In a motorcycle's clutch release, two of these plates face each other with three 6 mm balls between them on a 22 mm circle. Turning one plate by 35° must part them by 2.4 mm, from a 2.2 mm gap at rest. One design serves both places, so 80,000 are needed a year.

The still plate lies on an aluminium web in a 32 mm bore, where three 5.2 mm holes, 2.3 mm deep, sit on the ball circle. The turning plate lies under a hub with a 2.8 mm long key: three flats 6.5 mm from the axis on a 14.8 mm round. Round that key the hub is hollow from 16.4 to 27.6 mm diameter. Its 12 mm stem passes through both plates. Thrust is 1,130 N, greased; room allows 3.5 mm of plate thickness.

Each ball carries 1,130 / 3 = 377 N on a small spot, so the tracks must be hard. The plate is 3 mm 16MnCr5, case-hardened to about 60 HRC. Each track rises 1.2 mm over 17.5°, a slope of 19.7°, because the balls travel half the angle on each plate. The groove's radius is 3.15 mm, close round the 3 mm of the ball.

Coining pushes the metal from each track out behind it as a peg, about 5 mm across and 1.9 mm high. In the still plate the pegs enter the web's holes, 0.4 mm clear of their floors, and take the torque: 377 × tan 19.7° = 135 N each. In the turning plate they stand in the hub's hollow, and a centre hole with three flats takes the key with 0.1 mm of play. One die thus makes both plates.

The plate is 31 mm across, clear of the bore, so the pegs or the key centre it.

The part in FreeCAD (millimetres):

```python
"""Ramp plate. Its track face is z = 0. The fixed plate sets its pegs in the web; the moving one, turned over, is keyed to the hub by three flats."""

from math import atan2, cos, degrees, radians, sin, tan
import FreeCAD as App
import Part
from FreeCAD import Vector

DRAFT = 1.5
BORE_D = 32
BALL_D, BALL_R, TRACK_R, RAMP_GAP = 6, 11, 3.15, 2.2
SWING, LIFT = 35, 2.4
TRACK_BACK, TRACK_OUT = 2.5, 4.5  # from mid stroke: the balls never reach the deep end, and the shallow end runs out into the face
THIRDS = [0, 120, 240]  # tracks, pegs and flats all repeat so, and fit rightly whichever way they are put together
RAMP_D, RAMP_T = BORE_D - 1, 3  # the plates stand clear of the bore: its pegs centre the fixed one, and the hub's key the moving one
PEG_D = 5
PEG_H = 1.9
KEY_D = 14.8
KEY_FLAT = 6.5
KEY_PLAY = 0.1
SLOPE = atan2(LIFT, BALL_R * radians(SWING))
TRACK = (
    App.Placement(Vector(0, 0, 0), App.Rotation(Vector(0, 0, 1), -SWING / 4))
    * App.Placement(Vector(BALL_R * (1 + cos(radians(SWING / 4))) / 2, 0, RAMP_GAP / 2 + LIFT / 4), App.Rotation())
    * App.Placement(Vector(0, 0, 0), App.Rotation(Vector(1, 0, 0), -degrees(SLOPE)))
    * App.Placement(Vector(0, 0, TRACK_R - BALL_D / 2), App.Rotation())
)


def cone(d, height, edge, draft=DRAFT):
    """A drafted peg, d across at its tip."""
    peg = Part.makeCone(d / 2, d / 2 + height * tan(radians(draft)), height)
    tip = min(peg.Faces, key=lambda face: face.CenterOfMass.z)
    return peg.makeFillet(edge, tip.Edges)


def three_flats(d, flat, height):
    """A round section with three flats, so far from its axis."""
    corners = [Vector(2 * flat * cos(radians(a)), 2 * flat * sin(radians(a)), 0) for a in (60, 180, 300)]
    triangle = Part.Face(Part.makePolygon(corners + corners[:1])).extrude(Vector(0, 0, height))
    return Part.makeCylinder(d / 2, height).common(triangle)


def tracks():
    """Three round-bottomed grooves in a face at z = 0; each rises by half the lift over half the swing."""
    along = Vector(0, 1, 0)
    shallow_end = Part.makeSphere(TRACK_R, Vector(0, -TRACK_OUT, 0), along, -90, 0, 360)
    deep_end = Part.makeSphere(TRACK_R, Vector(0, TRACK_BACK, 0), along, 0, 90, 360)
    track = Part.makeCylinder(TRACK_R, TRACK_OUT + TRACK_BACK, Vector(0, -TRACK_OUT, 0), along)
    track = track.multiFuse([shallow_end, deep_end])
    track.Placement = TRACK
    return [track.rotated(Vector(0, 0, 0), Vector(0, 0, 1), angle) for angle in THIRDS]


def pegs():
    peg = cone(PEG_D - 0.1, PEG_H + 1, edge=0.5).translated(Vector(BALL_R, 0, -RAMP_T - PEG_H))
    return [peg.rotated(Vector(0, 0, 0), Vector(0, 0, 1), angle) for angle in THIRDS]


def key_hole():
    hole = three_flats(KEY_D + 2 * KEY_PLAY, KEY_FLAT + KEY_PLAY, RAMP_T)
    return hole.translated(Vector(0, 0, -RAMP_T))


ramp = Part.makeCylinder(RAMP_D / 2, RAMP_T, Vector(0, 0, -RAMP_T)).cut(key_hole())
ramp = ramp.multiFuse(pegs()).removeSplitter()
for track in tracks():
    ramp = ramp.cut(track)

result = ramp.removeSplitter()
Part.show(result)
```
